Design a smooth cap for the left hinge knuckle of a sumo robot's wedge; it also ties the knuckle's brick to the beam beside it. Two studs, 4.8 mm across and 1.7 high, stand 8 mm apart at x -4 and 4, with the datum midway between them on the bricks' top face and y pointing forwards. The knuckle is a cylinder of 3.8 mm radius along x, from x -7.9 to -0.1, with its axis at y 4, z -3.8. On the other side the beam's front face is at y 3.9. The wedge's arm and side plate swing past at x -8.1, and its middle plate passes 24.8 mm from the hinge axis. The floor sensors' plate lies against the beam's face from x 8.1 on, and a plate on the knuckle's brick begins at y -4.1, behind the cap. Other pieces hold the hinge, so the cap bears only handling. One is made a year.

With a single piece and hardly any load, sintered PA12 is the simple choice, printed foot down. The foot is a two-stud plate, 15.8 x 7.8 mm, whose 1.54 mm walls and centre post grip one stud of each brick. That ties the two bricks together.

From the foot the body reaches forward to y 12 and hangs 3.2 mm below the studs' base, so it covers the knuckle's upper front. A pocket leaves 0.2 mm ahead of the knuckle, and the body clears the beam's face by the same. In front of the knuckle up to 4 mm of nylon remains, less towards the rounded corner.

The corners have a radius of 5 mm and the top edge one of 2 mm, so nothing catches on it. There are no studs on top. The sides stop at x -7.9 and 7.9, 0.2 mm from the swinging arm and from the sensors' plate, and the foot stops as far from the plate behind it. The farthest point is well inside the path of the wedge's middle plate.

The part in build123d (millimetres):

```python
"""Round block. A rounded block, one brick high, that hangs over the left knuckle from a foot on the two studs behind it."""

from functools import cache
from build123d import *

PITCH, PLATE, BRICK, GAP = 8, 3.2, 9.6, 0.2
STUD_D = 4.8
STUD_H = 1.7
LEAD_IN = 0.3
CLUTCH = 0.04  # interference a side at the printed socket; the printer's offset is first trimmed on a trial plate
WALL, ROOF = 1.5 + CLUTCH, 1.1
TUBE_D, TUBE_BORE, POST_D = 6.5 + 2 * CLUTCH, STUD_D - 2 * CLUTCH, 3.2 + 2 * CLUTCH
HOLE_Z = 5.8
BEAM_W, RECESS = PITCH - GAP, PLATE - ROOF
POST_RIB = 1  # ties each post under a narrow piece to the walls
BLOCK_W, BLOCK_R, BLOCK_EDGE = 11, 5, 2
UP = (Align.CENTER, Align.CENTER, Align.MIN)
SUB = Mode.SUBTRACT


def oblong(length, width, z=0, at=(0, 0), plane=Plane.XY):
    with BuildSketch(plane.offset(z)) as sketch:
        with Locations(at):
            Rectangle(length, width)
    return sketch.sketch


def grid(nx, ny, at=(0, 0)):
    """Places on the stud pitch, centred on a point."""
    return [(at[0] + (i - (nx - 1) / 2) * PITCH, at[1] + (j - (ny - 1) / 2) * PITCH) for i in range(nx) for j in range(ny)]


def studs(places, z):
    with BuildPart() as part:
        with Locations(*[(x, y, z) for x, y in places]):
            Cylinder(STUD_D / 2, STUD_H, align=UP)
        chamfer(part.edges().group_by(Axis.Z)[-1], LEAD_IN)
    return part.part


def ribbed_posts(n, high):
    """The posts between the n stud places under a narrow piece."""
    with BuildPart() as part:
        with BuildSketch(), GridLocations(PITCH, PITCH, n - 1, 1):
            Circle(POST_D / 2)
            Rectangle(POST_RIB, BEAM_W - WALL)
        extrude(amount=high)
    return part.part


@cache
def brick(nx, ny, height=PLATE, studded=True):
    """A brick or plate, nx studs along x; underneath, its walls and tubes grip the studs below."""
    length, width, deep = nx * PITCH - GAP, ny * PITCH - GAP, height - ROOF
    with BuildPart() as part:
        extrude(oblong(length, width), amount=height)
        extrude(oblong(length - 2 * WALL, width - 2 * WALL), amount=deep, mode=SUB)
        if ny == 1:
            add(ribbed_posts(nx, deep))
        else:
            with GridLocations(PITCH, PITCH, nx - 1, ny - 1):
                Cylinder(TUBE_D / 2, deep, align=UP)
                Cylinder(TUBE_BORE / 2, deep, align=UP, mode=SUB)
        if studded:
            add(studs(grid(nx, ny), height))
    return part.part


KNUCKLE_R = BRICK - HOLE_Z

length, front = 2 * PITCH - GAP, 1.5 * PITCH
with BuildPart() as part:
    with BuildSketch(Plane.XY.offset(-PLATE)):
        with Locations((0, front - BLOCK_W / 2)):
            RectangleRounded(length, BLOCK_W, BLOCK_R)
    extrude(amount=BRICK)
    fillet(part.edges().group_by(Axis.Z)[-1], BLOCK_EDGE)
    extrude(oblong(2 * PITCH, PITCH + GAP), amount=-PLATE, mode=SUB)  # room for the beam and for the knuckle
    extrude(oblong(PITCH + GAP, 2 * (KNUCKLE_R + GAP), at=(-PITCH / 2, PITCH / 2)), amount=-PLATE, mode=SUB)
    extrude(oblong(length - 2 * WALL, BEAM_W - 2 * WALL), amount=RECESS, mode=SUB)
    add(brick(2, 1, studded=False))

result = part.part
```
